A servo motor leaves the factory with a ground shaft end that must arrive without rust or dents. This part covers it until installation.
- Shaft end: 11 mm diameter, 23 mm long from the shoulder, edge chamfered.
- Sister motors have a key in the same shaft: 4 mm wide, top 7 mm from the axis, ending within 20 mm of the shoulder. One part should suit both.
- Round the shaft the motor's face has a recess 46 mm across; its floor lies 0.5 mm behind the shoulder and its rim 2.5 mm ahead.
- Pushed on and pulled off by hand, without tools. It must stay on in transit and leave no marks.
- 1,500 a year for this motor.

A soft sleeve that grips by its own stretch needs no fastener and can't mark a ground shaft. LDPE does this, and moulding gives the closed end, pocket and tab in one shot.

The bore tapers by 0.5° a side, which also releases it from the core: 11.1 mm at the mouth, so it starts easily, down to 10.7 mm at the closed end. The grip builds up over the last two thirds of the push. The wall is 0.9 mm, thin enough to stretch by hand.

A pocket 4.2 mm wide and 21 mm long takes a key, the soft wall stretching up to 0.4 mm over its corners; one tool serves both shafts. The cap keeps off dents but not damp air: its first 7 mm are loose, and on a plain shaft the empty pocket leaves a strip 4 mm wide and 21 mm long untouched. So the shaft end is wiped with a thin film of rust-preventive oil before the cap goes on. The oil takes some of the grip, but little is needed: the cap weighs 1.2 g, and a knock of 50 times its weight pulls with 0.6 N. The installer wipes the oil off before fitting a coupling, since a clamping hub holds by friction.

For removal there is a tab at the mouth, 1.2 mm thick, over 55° of the rim. It is flush with the mouth, so with the cap home only 0.5 mm is left between it and the recess floor, and no fingertip gets under it. Its outer end is therefore turned up into a lip that reaches 10 mm from the mouth; 7.5 mm of it stands ahead of the rim, to be pinched and pulled. The lip is 1.2 mm thick at its foot and 1 mm at its end, which releases it from the mould. The tab reaches 18 mm radius, 5 mm short of the recess wall, and so leaves 10 mm between lip and sleeve for a fingertip; at 15 mm radius it would be only 7 mm. A blend at the tab's root resists tearing, and five fine ribs along the sleeve give the fingers hold for a twist.

The model, in CadQuery:

```python
"""Shaft cap. It goes on over a thin film of rust-preventive oil."""

import math
import cadquery as cq

BODY = 75
SHAFT_END_D = 11
CAP_WALL = 0.9
CAP_GRIP = 0.3
CAP_L = 24.8
CAP_DRAFT = 0.5
CAP_POCKET_W, CAP_POCKET_R, CAP_POCKET_L = 4.2, 6.8, 21
CAP_TAB_R, CAP_TAB_T, CAP_TAB_FROM, CAP_TAB_ARC, CAP_RIB_ANGLE = 18, 1.2, 105, 55, 80
CAP_LIP_L = 10  # from the mouth; the recess hides the first 2.5
CAP_RIB_L, CAP_RIB_H, CAP_RIB_W, CAP_END_R = 12, 1.3, 1, 0.45
CAP_BLEND = 1.1
CAP_REEDS, CAP_REED_FROM, CAP_REED_PITCH, CAP_REED_W, CAP_REED_H = 5, 122, 6, 0.3, 0.15


def cap_body(wall):
    """The shaft cap's room (wall 0) or its outside: a drafted sleeve with a pocket for the key of keyed shafts."""
    lean = math.tan(math.radians(CAP_DRAFT))
    length, radius = CAP_L - CAP_WALL + wall, (SHAFT_END_D - CAP_GRIP) / 2 + wall
    width, pocket_l = CAP_POCKET_W / 2 + wall, CAP_POCKET_L + wall
    sleeve = cq.Solid.makeCone(radius + lean * (CAP_L - CAP_WALL), radius - lean * wall, length)
    pocket = (
        cq.Workplane("YZ")
        .moveTo(width, pocket_l - width)
        .lineTo(width + lean * pocket_l, 0)
        .lineTo(-width - lean * pocket_l, 0)
        .lineTo(-width, pocket_l - width)
        .threePointArc((0, pocket_l), (width, pocket_l - width))
        .close()
        .extrude(-BODY)
    )
    limit = cq.Solid.makeCone(CAP_POCKET_R + wall + lean * length, CAP_POCKET_R + wall, length)
    return (
        cq.Workplane(obj=sleeve)
        .union(pocket)
        .intersect(cq.Workplane(obj=limit))
        .faces(">Z")
        .edges()
        .fillet(CAP_END_R + wall / 4)
    )


def cap_outside():
    sleeve_r = SHAFT_END_D / 2 + CAP_WALL
    tip_r = sleeve_r - CAP_GRIP / 2
    root_r = tip_r + math.tan(math.radians(CAP_DRAFT)) * (CAP_L - CAP_WALL)
    tab = (  # pull tab, its end turned up into a lip
        cq.Workplane("XZ")
        .polyline([(0, 0), (CAP_TAB_R, 0), (CAP_TAB_R - 0.1, CAP_LIP_L), (CAP_TAB_R - CAP_TAB_T + 0.1, CAP_LIP_L),
                   (CAP_TAB_R - CAP_TAB_T, CAP_TAB_T), (0, CAP_TAB_T)])
        .close()
        .revolve(CAP_TAB_ARC, (0, 0, 0), (0, 1, 0))
        .rotate((0, 0, 0), (0, 0, 1), CAP_TAB_FROM)
    )
    rib = (
        cq.Workplane("XZ")
        .polyline([(0, 0), (sleeve_r + CAP_RIB_H, 0), (sleeve_r - 0.3, CAP_RIB_L), (0, CAP_RIB_L)])
        .close()
        .extrude(CAP_RIB_W / 2, both=True)
        .rotate((0, 0, 0), (0, 0, 1), CAP_RIB_ANGLE)
    )
    blend = (  # blend at the tab's root
        cq.Workplane("XZ")
        .polyline([(0, 0), (root_r + CAP_BLEND, 0), (root_r + CAP_BLEND - 0.1, CAP_TAB_T - 0.1),
                   (root_r - 0.1, CAP_TAB_T + CAP_BLEND), (0, CAP_TAB_T + CAP_BLEND)])
        .close()
        .revolve(CAP_TAB_FROM + CAP_TAB_ARC - CAP_RIB_ANGLE, (0, 0, 0), (0, 1, 0))
        .rotate((0, 0, 0), (0, 0, 1), CAP_RIB_ANGLE)
    )
    outside = cap_body(CAP_WALL).union(tab).union(rib).union(blend)
    reed = (  # fine ribs for the fingers, beside the key's pocket
        cq.Workplane("XZ")
        .polyline([(0, 0), (root_r + CAP_REED_H, 0), (tip_r + CAP_REED_H, CAP_L - 2 * CAP_WALL),
                   (tip_r - 0.1, CAP_L - CAP_WALL), (0, CAP_L - CAP_WALL)])
        .close()
        .extrude(CAP_REED_W / 2, both=True)
    )
    for i in range(CAP_REEDS):
        outside = outside.union(reed.rotate((0, 0, 0), (0, 0, 1), CAP_REED_FROM + i * CAP_REED_PITCH))
    return outside


outside, room = cap_outside(), cap_body(0)
result = outside.cut(room)
```
